Behind the robot, a floor nozzle and a suction hose have to meet. Measure back from the stern wall and from the hose axis. Two lugs stand out of the stern: 48 long, 20 wide, 15 high, centred 34 either side, undersides 21 above the axis. Each has M4 threads from below at 31 and 43.

The nozzle's 38 mm neck lies on the axis and runs back to 78. Its elbow, also 38 across, starts 2 behind the stern. The hose has a push-on cuff for 63 mm.

Suction is 0.2 bar. A snagged nozzle can pull 80 N at 178 to one side. Nozzle and housing should come off together with hand tools. Stay below the deck, 63 above the axis. 150 a year, with no money for a mould.

Without a mould, a shape with a pipe, a collar and two deep sockets is best printed. I use ASA, with the layers lying across the hose axis.

The body is a box 60 long and 96 wide that slides over both lugs, with 4 of floor under them for four M4 screws. A snag gives 80 × 0.178 = 14 N m, which the lugs take as about 210 N each over their 68 spacing. An apron, 88 wide at the box, carries that load down to the port. I estimate 10 MPa across the layers, still to be tested.

An arch of radius 26 clears the elbow. The neck passes a collar 44 across, slit six times so that a hose clamp can close it, then goes 24 into the port. Ribs of 64 grip the cuff.

The model, in CadQuery:

```python
"""Hose housing. Slides onto the two lugs. An apron, 88 wide at the box, carries the port, and the nozzle's neck goes through a slit collar deep into that.

The stern wall is at x = 164, and x points back from it; the hose axis is at y = 0, z = 53.

With the tracks' whole pull of 80 N on one end of the nozzle, it bears 8 MPa along its layers and 10 across them."""

from math import acos, atan2, cos, hypot, sin
import cadquery as cq

CLEAR = {3: 3.4, 4: 4.5, 5: 5.5, 8: 9}
HULL_REAR = 164
PORT_Z, PORT_D, PORT_BORE, PORT_X, PORT_PITCH = 53, 64, 36, (228, 248), 2.5
BOX_END, BOX_Y, BOX_Z, BOX_CORNER = 224, 48, (70, 94), 4
PORT_NECK, APRON_BLEND = 60, 4
COLLAR_X, COLLAR_D, COLLAR_SLITS, COLLAR_SLIT, ARCH_R = (204, 218), 44, 6, (1.5, 13), 26
LUG_L = 48
LUG_W = 20
LUG_H = 15
LUG_Y = 34
LUG_Z = BOX_Z[0] + 4
LUG_PLAY = 0.3
LUG_UNDER_HOLES = (31, 43)
NECK_D = 38
NECK_PLAY = 0.3
NECK_SPIGOT = 24
NECK_END = COLLAR_X[1] + NECK_SPIGOT


def tangent(point, centre, radius, turn):
    """Where a line from point touches the circle; turn 1 is anticlockwise from the point as seen from the centre."""
    dx, dy = point[0] - centre[0], point[1] - centre[1]
    a = atan2(dy, dx) + turn * acos(radius / hypot(dx, dy))
    return centre[0] + radius * cos(a), centre[1] + radius * sin(a)


def along_port(d, x0, x1):
    return cq.Workplane("YZ", origin=(x0, 0, PORT_Z)).circle(d / 2).extrude(x1 - x0)


def turned(*corners):
    """A solid of revolution about the hose axis, through corners (x, radius)."""
    return cq.Workplane("XY", origin=(0, 0, PORT_Z)).polyline(corners).close().revolve(360, (0, 0, 0), (1, 0, 0))


r, p, (low, top), apron = PORT_D / 2, PORT_PITCH, BOX_Z, COLLAR_X[1]
shoulder = (BOX_Y - BOX_CORNER, low)
ty, tz = tangent(shoulder, (0, PORT_Z), PORT_NECK / 2, -1)

housing = (
    cq.Workplane("YZ", origin=(apron - APRON_BLEND, 0, 0))
    .moveTo(*shoulder)
    .lineTo(ty, tz)
    .threePointArc((0, PORT_Z - PORT_NECK / 2), (-ty, tz))
    .lineTo(-shoulder[0], low)
    .close()
    .extrude(BOX_END - apron + APRON_BLEND)
)
under_box = (
    cq.Workplane("XZ")
    .moveTo(HULL_REAR, 0)
    .lineTo(apron, 0)
    .lineTo(apron, low - APRON_BLEND)
    .tangentArcPoint((apron - APRON_BLEND, low), relative=False)
    .lineTo(HULL_REAR, low)
    .close()
    .extrude(BOX_Y, both=True)
)
box = (
    cq.Workplane("XY", origin=(HULL_REAR, 0, low))
    .box(BOX_END - HULL_REAR, 2 * BOX_Y, top - low, centered=(False, True, False))
    .edges("|Z and >X")
    .fillet(BOX_CORNER)
    .faces(">Z")
    .edges("not <X")
    .fillet(3)
)
housing = housing.cut(under_box).union(box).cut(along_port(2 * ARCH_R, HULL_REAR, apron))

slits = (
    cq.Workplane("YZ", origin=(COLLAR_X[0], 0, PORT_Z))
    .polarArray(NECK_D / 2, 0, 360, COLLAR_SLITS)
    .rect(2 * (COLLAR_D - NECK_D), COLLAR_SLIT[0])
    .extrude(COLLAR_SLIT[1])
)
housing = housing.union(along_port(COLLAR_D, *COLLAR_X)).cut(slits)

crests = [c for k in range(7) for x in [PORT_X[0] + 2 + k * p] for c in ((x + 0.2, r), (x + p / 2, r - 1.2), (x + p - 0.2, r))]
port = turned(
    (BOX_END, 0),
    (BOX_END, PORT_NECK / 2),
    (PORT_X[0], PORT_NECK / 2),
    *crests,
    (PORT_X[1], r),
    (PORT_X[1], 0),
)
neck_r = (NECK_D + NECK_PLAY) / 2
port_bore = turned(
    (COLLAR_X[0], 0),
    (COLLAR_X[0], NECK_D / 2),
    (apron, NECK_D / 2),
    (apron, neck_r),
    (NECK_END, neck_r),
    (NECK_END, PORT_BORE / 2 + 1),
    (NECK_END + 1, PORT_BORE / 2),
    (PORT_X[1], PORT_BORE / 2),
    (PORT_X[1], 0),
)
housing = housing.union(port).cut(port_bore)

# sockets of the lugs
sockets = (
    cq.Workplane("YZ", origin=(HULL_REAR, 0, LUG_Z + (LUG_H + LUG_PLAY) / 2))
    .pushPoints([(s * LUG_Y, 0) for s in (-1, 1)])
    .rect(LUG_W + 4 * LUG_PLAY, LUG_H + LUG_PLAY)
    .extrude(LUG_L + 1)
)
housing = housing.cut(sockets)
mouths = housing.faces("<X").val().innerWires()
housing = housing.newObject([e for mouth in mouths for e in mouth.Edges()]).chamfer(1)

under_holes = (
    cq.Workplane("XY", origin=(HULL_REAR, 0, low))
    .pushPoints([(x, s * LUG_Y) for s in (-1, 1) for x in LUG_UNDER_HOLES])
    .circle(CLEAR[4] / 2)
    .extrude(LUG_Z - low)
)

result = housing.cut(under_holes)
```
